In the elbow of a robot arm, this part takes the drive's motion from its output bearing to the bracket of the forearm. Distances run outward from the end of the drive's housing, which is 130 mm across and must not be touched. Its open mouth is 115 mm across, with a fixed shaft seal 0.5 mm inside. Angles run counterclockwise, seen from the drive.

- Bearing ring: 80 mm across, face at 1.5 mm. Twelve M5 threads, 10 mm deep, on a 68 mm circle from 15°; a 4 mm dowel at 30°, 3.5 mm out.
- Bracket: 128 mm across, meets the part at 11 mm. It has a 99.97 mm spigot 1.2 mm high, twelve M4 screws on a 112 mm circle from 0° that reach 7.2 mm in, and a slot for a 4 mm dowel at 15°. It is hollow inside 80 mm.
- A 30 mm cable bush with a 32 mm lip toward the bearing.
- A visible zero mark at 90°.
- Peak twist 204 N m; peak tilt up to 204 N m, when the robot's base starts or stops.
- Splashed and hosed. Yearly need: 150.

Everything here is round and concentric, so it is turned from 6061-T6, then drilled, tapped, engraved and painted. Both recesses, the clamped faces and all holes are masked: the bearing ring has only 0.02 mm of play, and paint under a screw's pull would creep and slacken it.

The disc is 128 mm across like the bracket, and starts 0.7 mm from the housing so that it runs free. Only a collar round the bearing ring, 86 mm across, rises level with the housing's end; it turns before the open mouth, clear of the seal. Its middle is 8 mm thick: M5 × 16 screws then bite 8 mm in the bearing ring. Twelve at 5 kN hold 12 × 5 × 34 × 0.15 = 306 N m by friction, against the 204 N m peak. Their heads stand in the bracket's hollow.

The rim is 10.3 mm thick and tapped right through for the M4 screws. A 100 mm recess, 1.5 mm deep, takes the bracket's spigot. The bearing ring alone centres the part; its dowel runs in a short slot toward the axis. A second dowel is pressed into the rim for the bracket.

Three engraved ticks on the rim mark the zero.

Metal on metal alone wouldn't keep the hose's water out of the joints with the bearing ring and the bracket, and both lead inside the arm. Their faces are therefore coated with anaerobic sealant as they are screwed together, in an unbroken ring: outside the M5 screws on the bearing ring, and inside the M4 screws on the bracket, as their threads are open to the wet gap at the housing. The coat is thin, so that none is squeezed out onto the shaft seal. It sets in the roughness of the bare faces, which still meet metal to metal, so it doesn't slacken the screws as paint would. The joints bear load only once it has cured.

The model, in build123d:

```python
"""Elbow flange. z is 0 at the end of the drive's housing and falls outward, so the brief's distances are negative here."""

import math
from collections import namedtuple
from types import SimpleNamespace
from build123d import *

SHOULDER_OFFSET = 148.4  # first axis to the upper arm
WRIST_OFFSET = 110.7  # fourth axis to sixth
LEAD = 0.5  # lead-in chamfer
SEAM = 0.7  # gap between a housing and its output
Thread = namedtuple("Thread", "pitch clear head sink")
THREADS = {2: Thread(0.4, 2.4, 3.8, 4.5), 2.5: Thread(0.45, 2.9, 4.5, 5), 3: Thread(0.5, 3.4, 5.5, 6), 4: Thread(0.7, 4.5, 7, 7.5),
           5: Thread(0.8, 5.5, 8.5, 9.5), 6: Thread(1, 6.6, 10, 11), 8: Thread(1.25, 9, 13, 14)}
Screws = namedtuple("Screws", "size length count pcd start", defaults=(0,))  # a ring of screws


def polar(radius, degrees):
    return radius * math.cos(math.radians(degrees)), radius * math.sin(math.radians(degrees))


def two_sizes(**sizes):
    return [SimpleNamespace(**{name: pair[k] for name, pair in sizes.items()}) for k in (0, 1)]


LARGE, SMALL = two_sizes(
    name=("Large", "Small"),
    joints=((1, 2, 3), (4, 5, 6)),
    # outside
    drum=(130, 82),
    neck_z=(64, 42),
    neck_x=(75, 57),
    top=(148, 94),
    blend=(12, 8),  # drum into neck
    edge=(2.5, 2),  # round the cover's top
    seam_z=(118, 71),  # the cover's slanted seam, on the axis
    seam_tilt=(20, 16),
    cover_wall=(3, 2.5),
    cover_size=(3, 2.5),
    cover_sink=(7, 5),
    cover_post=(8, 6),
    cover_washer=((3.2, 6), (2.7, 4.8)),  # seals the screw's hole
    cover_screws=([(-42.5, 32.5, 45), (-42.5, -32.5, 45), (23, 42.7, 20), (23, -42.7, 20)], [(-35.5, 0, 35), (44, 31, 12), (44, -31, 12)]),  # x, y, length
    lug_z=({45: 98.5, 20: 124.5}, {35: 59, 12: 82}),  # where a post stands, by its screw's length
    cover_bite=({45: 5, 20: 5.5}, {35: 4.5, 12: 4.5}),
    button_at=((44, -27), (42, -19)),
    button_dish=((15, 3.5), (11, 3.5)),
    pip_at=((36, -35), (-20, 0)),
    lamp_at=((32, 25), (24, 18)),
    lamp_pitch=((5.5, 3.5), (4.5, 3)),
    ticks=((8, 4), (5, 3)),  # zero marks beside the seams: length, pitch
    # housing's inside
    room=(120, 74),
    mouth=(115, 75),
    ledge=((20, 30), (15, 22)),
    ledge_bore=(99, 64),
    neck_pilot=(123, 62),
    neck_seat=(6, 0),  # depth of the face that the neck screws go into
    neck_bore=(100, 58),
    neck_screws=(Screws(4, 10, 12, 112), Screws(3, 8, 12, 71)),
    neck_grip=(3.5, 2),
    neck_bite=(6.5, 7),  # of the longest screw that goes into a neck
    dowel=((4, 8), (3, 6)),
    dowel_out=(3.5, 2.5),
    # output bearing and seal
    seal=(7, 5),  # width; it runs on the hardened inner ring and stops on the outer one
    inner_ring=((80, -1.5, 18.5), (52, -1.5, 14)),  # diameter, from, to
    inner_recess=((56, 9.5), (31, 6)),  # for the cup screws' heads: diameter, floor
    outer_ring=((7.5, 19), (5.5, 14.5)),
    outer_pilot=(92, 60),
    roller=((6, 13), (4.5, 9.8)),  # diameter, z
    bearing_load=(36, 19),  # static rating, kN
    output_screws=(Screws(5, 16, 12, 68, 15), Screws(4, 10, 8, 40)),  # at 5 and 4 kN each, which the aluminium bears, their friction holds 300 and 96 N m
    deck=(-9.5, -5.5),  # under the output screws' heads
    deck_hole=(30, 14),
    # strain wave gear
    gear_size=(25, 17),
    gear=(85, 60),
    gear_z=((40.5, 50.5), (31.5, 38)),
    pitch_circle=(63.5, 43.2),
    cup_room=(66, 46),
    cup_boss=((48, 5), (30, 3.5)),
    cup_screws=(Screws(6, 20, 10, 36, 18), Screws(4, 16, 8, 21.5, 22.5)),
    case=(97, 63),
    case_z=(17, 12.5),
    case_screws=(Screws(4, 16, 8, 107), Screws(3, 12, 8, 69)),
    gear_screws=(Screws(4, 35, 12, 75, 15), Screws(3, 25, 8, 54, 22.5)),
    gear_screw_z=(25, 19),
    wave_screws=(Screws(3, 16, 4, 28.5), Screws(2.5, 12, 4, 19.5)),
    tube=((20, 17), (12, 9)),
    tube_body=(21.4, 13.4),  # its end is the stop of the rear bearing's inner ring
    tube_flange=(6.5, 5),  # the cup screws' nut
    tube_end=(19, 11),
    torque=((140, 204), (24, 54)),  # what the gear bears as the mean of a cycle, and at each start and stop, N m
    # frameless motor
    stator=((85, 63), (50, 37)),
    stack=((67.5, 90.5), (49.5, 63.5)),
    winding=(5.5, 4),
    rotor_bore=(51, 30),
    floor=(61, 45),
    front_bearing=((35, 47, 7), (25, 32, 4)),
    front_bearing_z=(53, 40.2),
    spiral_ring=((3, 0.8), (2.2, 0.65)),  # holds that bearing's outer ring against the wave generator's thrust: radial wall, thickness
    spiral_seat=((48.3, 1), (33, 0.8)),  # groove for a light spiral ring in a 47 and a 32 bore: diameter, width
    rear_bearing=((20, 27, 4), (12, 18, 4)),
    shaft_bore=(22, 14),
    lead_slot=((10, 91.5), (7, 64.5)),  # width, floor
    motor_torque=(2.4, 0.42),
    # spring-applied disc brake
    brake=((53, 85, 13), (32, 50, 9)),  # bore, outside, length
    brake_z=(97, 68),
    brake_layers=((1.5, 1.4, 2), (1, 1, 1.2)),  # counter plate, friction disc, armature
    brake_disc=(73, 40.5),
    brake_square=(46, 27.5),  # across the flats by which the rotor shaft drives the disc
    brake_screws=(Screws(3, 8, 3, 79, 80), Screws(2, 6, 3, 45, 80)),
    brake_torque=(2.5, 0.5),  # 250 and 50 N m at the joint: twice what the level arm with its payload asks, and under the gear's momentary 369 and 108
    brake_watts=(7, 5),
    brake_lead_x=(-36, -23),
    plate_bore=(57, 36),
    # encoders and drive board
    rotor_magnet=((33, 41), (21, 27)),  # the brake lifts off over it
    output_magnet=(24.5, 15.5),
    magnet_z=(109, 77.2),
    magnet_top=(111.5, 78.7),
    reader=((10, 37, 28), (6, 24, 22)),  # from x, to x, width
    reader_screws=((32, 10), (20, 8)),
    board_screws=(Screws(3, 5, 4, 90, 45), Screws(2.5, 5, 4, 56, 45)),
    board=(97.4, 62.8),
    board_slot=((16, -13.5, 17.5), (12, -7, 7)),  # width, from y, to y
    board_flat=(41.5, 27.5),
    sockets=(  # mouth x, y, and the way it faces
        dict(neck_power=(34, 8, 0), neck_bus=(40.5, -7, 0), tube_power=(0, 22, 270), tube_bus=(0, -15, 90), motor=(0, -40, 270), brake=(-36, -7, 90), button=(36, -18, 0), encoder=(10, 44, 90)),
        dict(neck_power=(26.5, 3.5, 0), neck_bus=(26, -10.4, 0), tube_pair0=(8.7, 0, 180), tube_pair1=(0, 8.7, 270), tube_pair2=(-8.7, 0, 0), tube_bus=(0, -10.2, 90), motor=(0, -26, 270),
             brake=(-23, -7, 90), button=(15, -12.5, 270), encoder=(0, 28.5, 90))),
    power_plug=(10, 1.5),  # how far a supply or motor plug stands out of its socket
    plug_lift=(1, 0),  # the large sockets hold their cores higher
    drop_x=(53, 35.5),  # where the harness goes down beside the drive to the neck
    button_loop=([(39, -30, 128), (29, -31, 127.5), (20, -30, 127.5), (13, -22, 127.5), (20, -14, 127.5), (34, -8, 128), (45, -7, 126.5), (49, -13, 123.5), (44, -17.8, 121.6)],
                 [(34.5, -19, 80.5), (33, -19, 75), (33, -20, 64), (29.5, -24.5, 57.5), (25, -29, 63), (25, -31, 80), (22.5, -31, 87), (16.5, -29, 89), (15, -22, 88.7)]),  # slack, for laying the cover aside
    motor_lead=(2, 1.3),
    bracket_screws=((-22, 25), (-13, 18)),
    # harness
    eye=((14, 17), (9, 11.4)),  # of the cable bracket: bore, outside. It passes the large joints' XT30 plug, 11.4 across, and the small ones' 2-way plugs, 6.5
    bush_bore=(16, 9),
    loop=(16, 10),  # radius of the slack loop in the neck
    clip=(5.5, 5),  # bore of the P-clip that grips the harness behind that loop
    clip_z=(93.5, 65.7),
    clip_side=(1, -1),
    # V-clamp under the band, which draws an output flange onto the next module's neck ring
    vee=((96, 103), (58, 64)),  # diameter of the lips' root and rim
    vee_tip=(1.4, 1.2),
    clamp_high=(8.4, 6.9),
    clamp_screw=((4, 30), (3, 16)),  # class 12.9, at 5.5 and 3 kN: the faces are drawn together with 35 and 19 kN, hold 400 and 140 N m of torque, and stay shut to 800 and 280 N m of tilt
    clamp_seat=((55, 20, 7.3), (34.8, 9, 5.8)),  # under that screw's head: x, y, diameter
    clamp_angle=(0, 45),  # of the slit: halves, screws and key pass beside the next link
    plug=(86, 50),  # the flange's spigot in the ring
    plug_end=(-11, -10.5),
    key_z=(-7.5, -7),
    hollow=(79, 26),  # inside a plug or hub
    # links
    link_tube=((100, 3), (65, 2.5)),  # the upper arm takes the nearest stock tube
    link_spigot=(30, 20),
)
DOWEL_ANGLE = 15
DOWEL_SLOT = 0.6  # beside a close pilot, a dowel's way is a slot this much longer than wide
BUSH_LIP = 1  # chamfer of an output's hole, in which the cable bush's lip lies
TICK = 1
TICK_DEPTH = 0.6
RECESS = 3  # depth of a centring recess
PLATE = 3
STANDOFF = 6
BRAKE_GAP = 0.1
CLIP_FACE = (14, 0.3)
BAND = 1.5
VEE_CLEAR = 0.3
CLAMP_CLEAR = 0.5
LINK_BORE = 0.6
ELBOW_PLATE, ELBOW_SPLIT = 128, -11
ELBOW_PILOT = 100
ELBOW_SCREWS = Screws(4, 12, 12, 112)
DOWN = (Align.CENTER, Align.CENTER, Align.MAX)
FLIP = Rot(180, 0, 0)
for m, offset in ((LARGE, SHOULDER_OFFSET), (SMALL, WRIST_OFFSET)):
    m.gap = offset - m.neck_z - m.neck_x  # turning seam to the next module's neck
    m.neck = Location(Plane((m.neck_x, 0, m.neck_z), x_dir=(0, 0, 1), z_dir=(1, 0, 0)))
    m.seam = Location((0, 0, m.seam_z), (0, -m.seam_tilt, 0))
    m.boss_top = m.inner_ring[2] + m.cup_boss[1]
    m.wave_z = m.gear_z[0] + 0.3
    m.disc_z = m.brake_z + m.brake_layers[0] + BRAKE_GAP
    m.armature_z = m.disc_z + m.brake_layers[1] + BRAKE_GAP
    m.coil_z = m.armature_z + m.brake_layers[2]
    m.plate_z = m.brake_z + m.brake[2]
    m.rear_z = m.magnet_z - 1 - m.rear_bearing[2]
    m.case_screw_z = m.outer_ring[0] + m.case_screws.size + 0.3
    m.case_dowel = (m.dowel[0], m.dowel[1] + 4)
    m.output_dowel = m.output_screws.start + 180 / m.output_screws.count
    m.link_bore = m.link_tube[0] - 2 * m.link_tube[1] + LINK_BORE
    m.plate_top = m.plate_z + PLATE
    m.board_z = m.plate_top + STANDOFF
    m.clip_seat = Pos(m.case / 2 - CLIP_FACE[1], 0, m.clip_z) * Rot(0, 90, 0)
    m.button_z = m.top - m.button_dish[1]
    m.band = m.drum - 2 * BAND
    m.vee_z = -CLAMP_CLEAR - m.clamp_high / 2  # where flange and ring meet
    m.ring_top = -CLAMP_CLEAR - m.clamp_high - VEE_CLEAR


def section(*corners):
    """Half section of a turned piece, from corners (diameter, z) or (diameter, z, chamfer)."""
    with BuildSketch(Plane.XZ) as sketch:
        Polygon(*[(c[0] / 2, c[1]) for c in corners], align=None)
        for d, z, size in (c for c in corners if len(c) == 3):
            chamfer(sketch.vertices().sort_by_distance((d / 2, z, 0))[0], size)
    return sketch.sketch


def ring(screws, z=0, back=False):
    """Places of a ring of screws on the face at z; back: they go in toward +z."""
    spots = [Pos(*polar(screws.pcd / 2, screws.start + 360 * k / screws.count), z) for k in range(screws.count)]
    return [spot * FLIP for spot in spots] if back else spots


def beside(screws, angle, z=0, back=False):
    """Place of a dowel on a ring's circle."""
    return ring(screws._replace(count=1, start=angle), z, back)


def holes(places, *steps):
    """Holes of steps (diameter, depth), down from each place."""
    with Locations(*places):
        for diameter, depth in steps:
            Cylinder(diameter / 2, depth, align=DOWN, mode=Mode.SUBTRACT)


def dowel_seat(m):
    return m.dowel[0], m.dowel[1] - m.dowel_out + 0.6


def dowel_way(m):
    return m.dowel[0] + 0.02, m.dowel_out + 1


def dowel_slot(screws, angle, z, width, depth):
    """It points at the axis, so that the pilot alone centres the piece and the dowel only clocks it."""
    with BuildPart(mode=Mode.PRIVATE) as slot:
        with BuildSketch():
            SlotCenterToCenter(DOWEL_SLOT, width, rotation=angle)
        extrude(amount=-depth)
    with Locations(*beside(screws, angle, z)):
        add(slot.part, mode=Mode.SUBTRACT)


def zero_mark(m, x, y, z, turn):
    """Three ticks on a flank at y, as places with x along each tick."""
    return [Pos(x, y, z) * Rot(math.copysign(90, -y), 0, 0) * Rot(0, 0, turn) * Pos(0, k * m.ticks[1], 0) for k in (-1, 0, 1)]


def engrave(m, ticks):
    with BuildPart(mode=Mode.PRIVATE) as groove:
        with BuildSketch():
            SlotOverall(m.ticks[0], TICK)
        extrude(amount=TICK_DEPTH, both=True)
    with Locations(*ticks):
        add(groove.part, mode=Mode.SUBTRACT)


def nose(m):
    """What every output shares: a hole for the cable bush and a recess on the bearing's inner ring."""
    pilot, face, _ = m.inner_ring
    return [(m.deck_hole, m.deck, LEAD), (m.deck_hole, face, BUSH_LIP), (pilot + 0.02, face), (pilot + 0.02, 0, LEAD), (pilot + 2 * RECESS, 0, 0.3), (pilot + 2 * RECESS, -SEAM)]


def output_holes(m, end=None):
    """With an end, the output is solid down to there and the screws' heads are sunk."""
    face = m.inner_ring[1]
    holes(ring(m.output_screws, face), (THREADS[m.output_screws.size].clear, face - m.deck))
    dowel_slot(m.output_screws, m.output_dowel, face, dowel_way(m)[0], face - m.deck)
    if end:
        holes(ring(m.output_screws, m.deck), (THREADS[m.output_screws.size].sink, m.deck - end))


def elbow_ticks():
    return zero_mark(LARGE, 0, ELBOW_PLATE / 2, (ELBOW_SPLIT - SEAM) / 2, 90)


m = LARGE
# Anaerobic sealant closes the faces on the bearing ring and the bracket; it isn't drawn
with BuildPart() as flange:
    revolve(section(*nose(m), (ELBOW_PLATE, -SEAM, LEAD), (ELBOW_PLATE, ELBOW_SPLIT, 0.3), (ELBOW_PILOT, ELBOW_SPLIT, LEAD), (ELBOW_PILOT, m.deck)), Axis.Z)
    output_holes(m)
    holes(ring(ELBOW_SCREWS, ELBOW_SPLIT, back=True), (ELBOW_SCREWS.size, -SEAM - ELBOW_SPLIT))
    holes(beside(ELBOW_SCREWS, DOWEL_ANGLE, ELBOW_SPLIT, back=True), dowel_seat(m))
    engrave(m, elbow_ticks())

result = flange.part
```
